A high-voltage controller may switch on only while its cable is plugged into the pump, so the plug carries a contact that must find earth inside the socket. That contact runs on a tube 12 mm outside and 10.4 mm inside, which has to end 1 mm below the socket's mouth. The earthed steel socket is 18.5 mm deep: 16 mm bore, then a 14 mm seat for the last 4 mm, and a floor with a 12 mm hole, through which a 7 mm ceramic tube stands up the middle.

The contact needs a plain earthed tube standing free in the socket, so I turn one from 304 with a foot at its lower end. It is 17.5 mm long, which puts its tip 1 mm below the mouth, and the plug's shell has 2 mm of room all round it.

The foot is 14.04 mm across and 4 mm long. Pressed into the 14 mm seat, it holds by 0.04 mm of interference and makes the earth connection itself, with no screw or wire. A 0.3 mm chamfer on its leading edge starts it straight.

The seat is smaller than the 16 mm bore, so the foot passes the plug's running surface without scratching it. Inside, the 10.4 mm bore stays 1.7 mm clear of the ceramic.

The part in build123d (millimetres):

```python
"""Interlock ring, foot up: the end that rests on the socket's floor is z = 0, and the tip points to -Z.

SLEEVE_END (the socket's mouth) and SOCKET_FLOOR are depths from the sealing face of the socket's flange.
"""

from build123d import *

EDGE = 0.3
SLEEVE_END = 40.5
SOCKET_SUNK = 1
SOCKET_FLOOR = 22
CONTACT_D, CONTACT_BORE = 12, 10.4
CONTACT_SEAT, CONTACT_FOOT, CONTACT_TIGHT = 14, 4, 0.04  # a press seat below the plug's bore
CONTACT_L = SLEEVE_END - SOCKET_SUNK - SOCKET_FLOOR


def barrel(d, z0, z1, mode=Mode.ADD):
    with Locations((0, 0, (z0 + z1) / 2)):
        Cylinder(d / 2, abs(z1 - z0), mode=mode)


with BuildPart() as p:  # earths the plug's interlock contact once the plug is in
    barrel(CONTACT_SEAT + CONTACT_TIGHT, -CONTACT_FOOT, 0)
    chamfer(p.edges().sort_by(Axis.Z)[-1], EDGE)
    barrel(CONTACT_D, -CONTACT_L, 0)
    Hole(CONTACT_BORE / 2)

result = p.part
```
